This is the upper half of a two-cell AA case that hangs under a toy's wing. From the case's centre, x across and y along the cells, the case is a flattened tube 38 × 18.5 mm and 70 mm long, split at z = 0. The wing above has 4 mm holes at x = 0 and y = -10.5, -3.5, 10.5, 17.5 and 24.5. The lower half has screw bosses at (7, ±30.8) and a 1.85 mm hole at (-7, -30.8), all topped at z 5.55, and an open front end at y = -35, the lower half of a 34.8 × 15.3 mm oval. Cells lie at x = ±7.3; contact plates at y = ±28 reach z 5.5. An M2 screw from below, at (-7, 31.3), ends at z 4.55 and is undone at every cell change. Two 1.2 mm wires leave at the rear, x = ±2.7, and may be tugged. The loaded case weighs about 60 g; 60,000 a year.

Hanging 60 g is only 0.6 N, so four push-in pegs suffice, at y -10.5, -3.5, 10.5 and 24.5. They are slotted, 3.85 mm in the shank and 4.1 mm over their springing pads. ABS suits these pegs and the 1.6 mm shell, moulded in one piece.

The lower half is joined for good by two tapping screws, whose heads sink in wells 2.1 mm deep and stay clear of the wing. A pin at the third boss and an oval panel in the open front locate the halves. The panel stands 0.4 mm proud.

Plastic threads would wear at each cell change, so a boss holds a brass M2 insert 4 mm long, with a clear hole beyond it for the screw's tip. Ribs at y = ±15 keep the cells down, and shorter ones stop the contact plates from rising. The wire notches are 1 mm high, so closing the case clamps the 1.2 mm insulation.

The part in build123d (millimetres):

```python
"""Battery lid. Two screws hold the tray; the end panel and a pin locate it. The ribs keep cells and contacts down, and a brass insert takes the door's screw."""

import math
from functools import cache
from build123d import *

PITCH = 7
PEG, PEG_LENGTH = 3.85, 3  # the shank only locates; its play takes up the errors of pitch between two mouldings
PEG_SLOT, PEG_SLOT_ROOT, PEG_GRIP, PAD_WIDTH, PAD_FROM, PAD_TO = 1, 0.1, 4.1, 1.4, 2, 2.4
LEAD_IN = 0.3
BLOCK_DRAFT, DRAFT = 0.6, 1
WALL = 1.6
LIP_PLAY = 0.1
PILOT = 1.85
CLEAR = 2.4
BOSS = 4.6
WELL = 4.6
WELL_DEPTH = 2.1
WELL_BOSS = 6.6
WIRE, WIRE_CLAMP = 1.2, 1  # 26 AWG, and the gap that grips its insulation where it leaves a case
CASE_WIDTH, CASE_LENGTH, CASE_HEIGHT = 38, 70, 18.5
END_PANEL = 0.4  # the panel in the front end stands proud of the shell by this
CELL_BAY = 14.8
CELL_X = 7.3
CASE_BOSS_Y, CRADLE_Y, RIB = 30.8, 15, 1.2
CASE_BOSS_Z = CASE_HEIGHT / 2 - WELL_DEPTH - WALL
CASE_SCREWS, CASE_PINS = [(PITCH, -CASE_BOSS_Y), (PITCH, CASE_BOSS_Y)], [(-PITCH, -CASE_BOSS_Y)]
DOOR_SCREW_AT = (-PITCH, 31.3)
INSERT, INSERT_LENGTH = 3, 4  # M2
CASE_PEGS = [(0, k * PITCH) for k in (-1.5, -0.5, 1.5, 3.5)]
CONTACT_WIDTH = 12.8
CONTACT_HEIGHT = 11
CONTACT_Y = 28.2
SOLDER_EDGE = 1.8
CASE_LEAD_X = CELL_X - CONTACT_WIDTH / 2 + SOLDER_EDGE
LOW = (Align.CENTER, Align.CENTER, Align.MIN)


@cache
def peg():
    """Along z; its cheeks spring along y."""
    radius, crest = PEG / 2, PEG_GRIP / 2
    with BuildPart() as pads:
        with BuildSketch(Plane.XZ):
            Polygon((0, PAD_FROM - 0.6), (crest - 0.15, PAD_FROM - 0.6), (crest, PAD_FROM), (crest, PAD_TO), (crest - 0.15, PAD_TO + 0.3), (0, PAD_TO + 0.3), align=None)
        revolve(axis=Axis.Z)
        Box(PAD_WIDTH, 2 * PEG_GRIP, PEG_LENGTH, align=LOW, mode=Mode.INTERSECT)
    with BuildPart() as part:
        with Locations((0, 0, -0.3)):
            Cylinder(radius, PEG_LENGTH + 0.3, align=LOW)
        chamfer(part.edges().sort_by(Axis.Z)[-1], LEAD_IN)
        add(pads)
        with Locations((0, 0, PEG_SLOT_ROOT)):
            Box(2 * PEG, PEG_SLOT, PEG_LENGTH, align=LOW, mode=Mode.SUBTRACT)
    return part.part


def add_pegs(pegs, slot=(1, 0, 0)):
    """pegs: (root, direction). The slot of a peg on a face runs along slot; on an edge it runs along z, the way the mould opens."""
    add([Plane(root, x_dir=slot if Vector(way).Z else (0, 0, 1), z_dir=way).location * peg() for root, way in pegs])


def add_post(places, diameter, z0, z1, taper=DRAFT, mode=Mode.ADD):
    """Round bosses or holes from z0 to z1, narrowing toward z1."""
    height = abs(z1 - z0)
    with Locations(*[Plane((x, y, z0), (1, 0, 0), (0, 0, z1 - z0)) for x, y in places]):
        if taper:
            Cone(diameter / 2, diameter / 2 - height * math.tan(math.radians(taper)), height, align=LOW, mode=mode)
        else:
            Cylinder(diameter / 2, height, align=LOW, mode=mode)


def cut_holes(places, diameter, z0, z1):
    with Locations(*[(x, y, (z0 + z1) / 2) for x, y in places]):
        Cylinder(diameter / 2, abs(z1 - z0), mode=Mode.SUBTRACT)


def case_half(side, inset=0):
    """Half of the flattened tube, above (1) or below (-1) the seam, with draft on its ends."""
    with BuildPart() as part:
        with BuildSketch(Plane.XZ):
            SlotOverall(CASE_WIDTH - 2 * inset, CASE_HEIGHT - 2 * inset)
        extrude(amount=CASE_LENGTH, both=True)
        with BuildSketch():
            Rectangle(2 * CASE_WIDTH, CASE_LENGTH - 2 * inset)
        extrude(amount=side * CASE_HEIGHT, taper=DRAFT, mode=Mode.INTERSECT)
        if not inset:
            chamfer([e for e in part.edges() if abs(e.center().Y) > CASE_LENGTH / 3 and abs(e.center().Z) > 1], 0.6)
    return part.part


def add_rib(xs, ys, z0, z1):
    """A drafted rib whose root, at z0, spans xs and ys."""
    (x0, x1), (y0, y1) = sorted(xs), sorted(ys)
    root = Face.make_rect(x1 - x0, y1 - y0, Plane(((x0 + x1) / 2, (y0 + y1) / 2, z0), (1, 0, 0), (0, 0, 1)))
    extrude(root, abs(z1 - z0), dir=(0, 0, math.copysign(1, z1 - z0)), taper=BLOCK_DRAFT)


def add_wells(places, outside, inward):
    """Sunk seats for screw heads, from the outer face at z = outside."""
    seat = outside + inward * WELL_DEPTH
    add_post(places, WELL_BOSS, outside + inward * WALL / 2, seat + inward * WALL, taper=0)
    cut_holes(places, WELL, outside, seat)
    cut_holes(places, CLEAR, outside, seat + inward * (WALL + 1))


def lead_notch():
    """A notch for each wire, which it clamps on the tray's rim."""
    with BuildPart() as part:
        with Locations(*[(x, CASE_LENGTH / 2 - WALL / 2, 0) for x in (-CASE_LEAD_X, CASE_LEAD_X)]):
            Box(WIRE + 0.2, 2 * WALL, WIRE_CLAMP, align=LOW)
    return part.part


def end_panel(inset, proud, depth):
    """The flattened oval in the front end, from proud outside the shell to depth inside it, drafted both ways from the seam."""
    with BuildPart() as part:
        with BuildSketch(Plane.XZ):
            SlotOverall(CASE_WIDTH - 2 * inset, CASE_HEIGHT - 2 * inset)
        extrude(amount=CASE_LENGTH)
        with BuildSketch():
            with Locations((0, (depth - proud - CASE_LENGTH) / 2)):
                Rectangle(2 * CASE_WIDTH, depth + proud)
        extrude(amount=CASE_HEIGHT / 2, both=True, taper=DRAFT, mode=Mode.INTERSECT)
    return part.part


top = CASE_HEIGHT / 2
with BuildPart() as part:
    add(case_half(1))
    add(case_half(1, WALL), mode=Mode.SUBTRACT)
    add(end_panel(WALL + LIP_PLAY, END_PANEL, WALL - 0.1))
    for sy in (1, -1):
        add_rib((-CELL_X - 3, CELL_X + 3), (sy * CRADLE_Y - RIB / 2, sy * CRADLE_Y + RIB / 2), top - WALL / 2, CELL_BAY / 2)
        for x in (-PITCH, PITCH):
            add_rib((x - 0.8, x + 0.8), (sy * (CONTACT_Y - 1.5), sy * CASE_BOSS_Y), top - WALL / 2, CONTACT_HEIGHT / 2 + 0.05)
    add_post(CASE_PINS, BOSS + 1.2, top - WALL / 2, CASE_BOSS_Z, taper=0)
    add_post(CASE_PINS, PILOT - 0.2, CASE_BOSS_Z, CASE_BOSS_Z - 2.5, taper=0)
    add_post([DOOR_SCREW_AT], 2 * INSERT + 0.2, top - WALL / 2, 0)
    cut_holes([DOOR_SCREW_AT], INSERT, 0, INSERT_LENGTH + 1)
    add_post([DOOR_SCREW_AT], INSERT - 0.2, 0, top - WALL, mode=Mode.SUBTRACT)
    add_wells(CASE_SCREWS, top, -1)
    add(lead_notch(), mode=Mode.SUBTRACT)
    add_pegs([((x, y, top), (0, 0, 1)) for x, y in CASE_PEGS])

result = part.part
```
